- Keeps a drive pinion from sliding off the end of its shaft.
- Pinion: 12 mm bore with a 4 mm keyway that reaches 7.8 mm from the axis and is open at the front face. The tooth roots lie on 29.75 mm, and the teeth must stay clear for a rack.
- Shaft: its end lies 9 mm inside the pinion's front face and has an M4 thread, 12 mm deep.
- Load: 100 N along the shaft, either way, plus the clamping force.
- Nothing should stand out beyond the washer's front face.
- Dusty workshop air with some splashes.
- 1,000 a year.

A round piece with one hole is quickest turned from free-cutting bar, and blackening is enough for workshop air.

The rim is 20 mm across. It covers the keyway, whose corners lie about 8.1 mm from the axis, and stays well inside the tooth roots. The plate is 3.5 mm thick.

A collar of 11.9 mm enters the pinion's bore by 2 mm and centres the washer before the screw is tight. It stops 7 mm short of the shaft's end, so the force goes into the pinion and not onto the shaft.

The 4.5 mm hole is countersunk to 9 mm, so that an M4 countersunk head lies flush. The collar gives the countersink depth: 3.25 mm of plain hole is left behind it. A 20 mm screw then has 20 − 3.5 − 9 = 7.5 mm in the shaft's thread.

CAD program (FreeCAD, mm):

```python
"""End washer."""

import FreeCAD as App
import Part
from FreeCAD import Vector

EDGE, LEAD_IN = 0.3, 0.5  # chamfers of free edges and of seats
CLEARANCE = {2.5: 2.9, 3: 3.4, 4: 4.5, 5: 5.5}  # ISO 273 medium
END_WASHER_D, END_WASHER_T = 20, 3.5
END_WASHER_PILOT = 2  # enters the pinion's bore
SHAFT_D = 12
END_WASHER = (
    [(END_WASHER_D, 0, LEAD_IN), (END_WASHER_D, END_WASHER_T, EDGE), (SHAFT_D - 0.1, END_WASHER_T), (SHAFT_D - 0.1, END_WASHER_T + END_WASHER_PILOT, EDGE)],
    [(CLEARANCE[4], 0, 2.25), (CLEARANCE[4], END_WASHER_T + END_WASHER_PILOT)],  # countersunk for ISO 10642 M4
)


def contour(outside, inside):
    """The closed half section of a turned piece, as points in the XZ plane, with its chamfers."""
    corners = outside + inside[::-1]
    spots, points = [Vector(c[0] / 2, 0, c[1]) for c in corners], []
    for k, (corner, spot) in enumerate(zip(corners, spots)):
        beside = (spots[k - 1], spots[(k + 1) % len(spots)])
        points += [spot + (other - spot).normalize() * corner[2] for other in beside] if len(corner) == 3 else [spot]
    return points + points[:1]


def section(outside, inside):
    return Part.Face(Part.makePolygon(contour(outside, inside)))


washer = section(*END_WASHER).revolve(Vector(0, 0, 0), Vector(0, 0, 1), 360)

result = washer
Part.show(result)
```
